Behind a welded steel beam runs a sheet-metal tray in which an energy chain lies. Tray, chain, copper strap and cables weigh about 60 kg together. Four arms carry the tray; please design the arm. 48 a year.

With the beam's rear face as datum, the tray's floor starts 152 mm behind it and ends at 368 mm. The floor is flat, 216 mm wide and 3 mm thick, and rests on the arms. The arms stand 640 mm apart. The beam's rear wall is 6 mm steel, and both beam and tray may be welded.

The load is not shared evenly as the chain rolls, so allow 300 N on one arm, 260 mm from the beam. The tray must stay level enough for the chain to run straight. The whole beam is painted after welding.

The arm is a short cantilever with a flat top, welded at the beam and along the tray. Square tube gives that top and a closed section without any further work, so each arm is just a sawn length. S235 welds readily to both neighbours and is painted with them.

At 368 mm it ends flush with the tray's outer edge and supports the whole floor.

The section is 40 x 40 x 3 mm with rounded corners, and has a modulus of about 4,700 mm³. The load of 300 N at 260 mm bends it with 78 N·m, which makes 17 MPa. The arm sinks 300 x 260³/(3 x 206,000 x 93,000) = 0.09 mm at the load, so the chain's floor stays level. There are no holes, since everything is welded.

The model, in CadQuery:

```python
"""Tray arm."""

import cadquery as cq

BEAM = (0, 1440, 1505)
BEAM_D = 150
BEAM_REAR = BEAM[1] + BEAM_D
X_CHAIN = (-846, 1850, 1556)
X_LINK = dict(pitch=67, high=52, wide=200, upper=7, lower=9, dividers=(11, 32, 73))
TRAY_W = X_LINK["wide"] + 16
TRAY_ARM = 40
TRAY_ARM_WALL = 3
TRAY_ARM_L = X_CHAIN[1] + TRAY_W / 2 - BEAM_REAR


def rounded(size, r, length):
    """A square bar with rounded corners, from y = 0 to length."""
    return cq.Workplane("XZ").rect(size, size).extrude(-length).edges("|Y").fillet(r)


def tube(length, size, wall, r):
    return rounded(size, r, length).cut(rounded(size - 2 * wall, r - wall, length))


def make_tray_arm():
    return tube(TRAY_ARM_L, TRAY_ARM, TRAY_ARM_WALL, 2 * TRAY_ARM_WALL)


result = make_tray_arm()
```
